On the moving head of a winding machine, a flat air cylinder stands against the rear of an upright plate and pushes downward with up to 482 N, and this part must take the upward thrust so that the cylinder's two long cross screws don't. The cylinder is 28 mm wide and 64 mm deep, its thrust line lies 32 mm behind the plate, and above its flat top the plate goes on as an ear 31 mm wide and 17 mm high, with a 5.5 mm hole 8 mm above the cylinder. The same part must hold a clip for the cylinder's hoses and switch cable by an M4 screw from below, 112 mm behind the plate and level with the cylinder's top, so that the fittings don't flex; the head accelerates at 53 m/s², and 200 parts a year are needed.

A single bar lies on the cylinder's top and runs on to the rear as the clip's carrier. Its underside is one flat plane, since cylinder and clip meet it at the same height.

Over the front half of the cylinder the bar is 16 mm high, nearly the full height of the ear. One M5 screw through the ear holds it. If all the thrust acts in line with the rod, the bar levers about its upper edge, 8 mm above the screw, and the screw feels 482 × 32 / 8 = 1,930 N. Its thread in the bar is 15 mm deep, three times its diameter.

Behind the thrust line only the hoses are left to carry. There the bar tapers to 8 mm, which saves mass on a head that is thrown up and down, and still gives the clip's M4 screw two diameters of thread.

The profile is milled from the side in 6061, 28 mm wide like the cylinder, then tapped and left bare.

CAD program (build123d, mm):

```python
"""Tilt abutment. The plate's rear face lies at y = 22, the cylinder's top at z = 218 and the middle of cylinder and bar at x = 42.5; y runs to the rear and z up."""

from functools import cache
from build123d import *

UP = (0, 0, 1)
RIGHT = (1, 0, 0)
BACK = (0, 1, 0)
CUT = Mode.SUBTRACT
CROSS_T = 12
SEAT_T = 10
TILT_X = 42.5
TILT_Z = 162
TILT_W = 28
TILT_DEPTH = 64
TILT_Y = SEAT_T + CROSS_T + TILT_DEPTH / 2
PITCH = {3: 0.5, 4: 0.7, 5: 0.8, 6: 1, 8: 1.25, 10: 1.5, 12: 1.75, 16: 2}
ALU = "aluminium 6061-T6"
SILVER = "aluminium"


def frame(origin, z=UP, x=None):
    return Plane(origin=tuple(origin), z_dir=tuple(z), x_dir=x).location


def outline(plane, corners):
    """A sketch through corners (u, v) or (u, v, radius)."""
    with BuildSketch(plane) as sketch:
        Polygon(*[c[:2] for c in corners], align=None)
        for u, v, r in (c for c in corners if len(c) > 2 and c[2]):
            fillet(sketch.vertices().sort_by_distance((u, v, 0))[0], r)
    return sketch.sketch


def prism(axis, corners, start, end, mode=Mode.ADD):
    """An outline drawn along x (corners in y, z), y (x, z) or z (x, y)."""
    plane, way = {"x": (Plane.YZ.offset(start), RIGHT), "y": (Plane.XZ.offset(-start), BACK), "z": (Plane.XY.offset(start), UP)}[axis]
    extrude(outline(plane, corners), amount=end - start, dir=way, mode=mode)


def boss(points, way, d, length, mode=Mode.ADD):
    with Locations(*[frame(p, way) for p in points]):
        Cylinder(d / 2, length, align=(Align.CENTER, Align.CENTER, Align.MIN), mode=mode)


def bore(points, way, d, depth):
    boss(points, way, d, depth, CUT)


def tapped(points, way, m, depth):
    """Blind threads, with the core drill two pitches deeper."""
    bore(points, way, m, depth)
    bore(points, way, m - PITCH[m], depth + 2 * PITCH[m])


PIECES = {}


def listed(name, entry):
    PIECES[name] = entry
    return cache


def made(name, material, finish, **more):
    return listed(name, {"folder": name.lower().replace(" ", "_"), "material": material, "finish": finish, **more})


TILT_L = 56
ABUTMENT_H = 16
ABUTMENT_HOLE = (TILT_X, SEAT_T, TILT_Z + TILT_L + ABUTMENT_H / 2)
LOOM_CLIP_SCREW = (TILT_X, TILT_Y + 80, TILT_Z + TILT_L)


@made("Tilt abutment", ALU, SILVER)
def make_tilt_abutment():  # takes the cylinder's thrust off its screws; its tail carries the clip of hoses and switch cable
    (x, y, z), (_, clip_y, low) = ABUTMENT_HOLE, LOOM_CLIP_SCREW
    back, end, thin = y + CROSS_T, clip_y + 8, 8
    with BuildPart() as part:
        prism("x", [(back, low), (end, low), (end, low + thin, 2), (clip_y - 15, low + thin, 10), (TILT_Y, low + ABUTMENT_H), (back, low + ABUTMENT_H)], x - TILT_W / 2, x + TILT_W / 2)
        tapped([(x, back, z)], BACK, 5, 15)
        bore([LOOM_CLIP_SCREW], UP, 4, thin)
    return part.part


result = make_tilt_abutment()
```
